We need the pin for the elbow and the hammer hinge of a rock breaker's arm.
- Passes through two fork cheeks, each 25 thick, bored 70 H7, 320 mm over their outer faces.
- Between them it runs in two greased bronze bushes of 70 bore, which bear from 55 to 129 mm either side of the middle.
- A 10 mm flag plate, fixed to one end and screwed to the cheek, keeps the pin from turning or wandering. The flag has a recess 25 across and 6 deep to centre it, and must lie flat on the cheek.
- Load up to 230 kN, slow swinging, heavy shocks, stone dust.
- 80 a year.

Each cheek takes 115 kN, about 55 mm outside the middle of its bush. That bends the pin with 6.4 kN·m, or 190 N/mm² on a 70 mm section. 42CrMo4 carries that with room for shocks, and it can be induction-hardened where the bronze and the grit wear it.

I turn it and grind the shank to 69.92 mm, which leaves 0.08 mm to slide in. The shank is 322 mm long, so it fills both cheeks and stands 2 mm out at the far side, where a 2 mm chamfer leads it in.

At the flag's end a 24.4 mm pilot, 5.5 high, centres the plate without touching the floor of the recess. On a plain pilot the 0.5 mm radius at the root would be wider than the 0.3 mm gap round it, and a sharp-edged recess would ride up on it, by 0.04 mm when centred and more when not. So I neck the pilot to 23.4 mm at its root: the radius ends within the pilot's outline, and the recess's edge lies on the flat shoulder even when the flag is pushed to one side. Round the pilot the shank is bevelled 7 mm, so the weld lies inside the pin's outline and the flag sits flat on the cheek. 42CrMo4 cracks beside a cold weld, and this weld alone ties the pin to its flag: preheat the end to 250–300 °C and let it cool slowly. The program notes this beside the weld's sizes.

CAD program (FreeCAD, mm):

```python
"""Hinge pin."""

import math

import FreeCAD as App
import Part
from FreeCAD import Vector

ROOT_R = 0.5
RUN = 0.08
POST_HALF = 175
POST_T = 40
LUG_T = 25  # lugs, fork cheeks and bracket cheeks
BOOM_BOX = 220
STICK_BOX = 200
SIDE_T, FORK_PAD_T = 20, 25  # plates that lie on the sides of a box
FORK_HALF = BOOM_BOX / 2 + FORK_PAD_T  # half the room in the boom's fork and in the bracket
HINGE_PIN, LIFT_PIN, SMALL_PIN = 70, 80, 70
LIFT_HALF, SMALL_HALF, EAR_HALF = 62, 42, 75  # half the room between lift lugs, beside a small eye, between the ears
PIN_PROUD = 2
FLAG_SEAT, FLAG_SEAT_DEPTH, WELD_BEVEL = 25, 6, 7  # preheat the pin's end to 250-300 C for the flag's weld, and let it cool slowly


def turned(*steps):
    """The half section of a round piece, from corners (diameter, z); a third number is the corner's radius."""
    corners = [Vector(d / 2, 0, z) for d, z, *_ in steps]
    edges = []
    last = corners[0]
    for i in range(1, len(steps)):
        corner = start = end = corners[i]
        if len(steps[i]) == 3:
            r = steps[i][2]
            back = (corners[i - 1] - corner).normalize()
            ahead = (corners[(i + 1) % len(corners)] - corner).normalize()
            half_angle = back.getAngle(ahead) / 2
            start = corner + back * (r / math.tan(half_angle))
            end = corner + ahead * (r / math.tan(half_angle))
            middle = corner + (back + ahead).normalize() * (r / math.sin(half_angle) - r)
        edges.append(Part.LineSegment(last, start).toShape())
        if len(steps[i]) == 3:
            edges.append(Part.Arc(start, middle, end).toShape())
        last = end
    edges.append(Part.LineSegment(last, corners[0]).toShape())
    return Part.Face(Part.Wire(edges))


def pin(d, half):
    """A pin through cheeks whose outer faces are 2 x half apart. Its flag sits on the pilot above z = 0; the weld fills the bevel."""
    length, shank, pilot = 2 * half + PIN_PROUD, d - RUN, FLAG_SEAT - 0.6
    neck = pilot - 2 * ROOT_R  # keeps the root's radius within the pilot's outline, clear of the recess's sharp edge
    section = turned((0, -length), (shank - 4, -length), (shank, 2 - length), (shank, -WELD_BEVEL), (shank - 2 * WELD_BEVEL, 0), (neck, 0, ROOT_R), (neck, 1), (pilot, 2),
                     (pilot, FLAG_SEAT_DEPTH - 1.5), (pilot - 2, FLAG_SEAT_DEPTH - 0.5), (0, FLAG_SEAT_DEPTH - 0.5))
    return section.revolve(Vector(0, 0, 0), Vector(0, 0, 1), 360)


PIN_SIZES = dict(foot=(HINGE_PIN, POST_HALF + POST_T), hinge=(HINGE_PIN, FORK_HALF + LUG_T), lift=(LIFT_PIN, LIFT_HALF + LUG_T),
                 lug=(SMALL_PIN, SMALL_HALF + LUG_T), tail=(SMALL_PIN, STICK_BOX / 2 + SIDE_T), ear=(SMALL_PIN, EAR_HALF + LUG_T))

result = pin(*PIN_SIZES['hinge'])
Part.show(result)
```
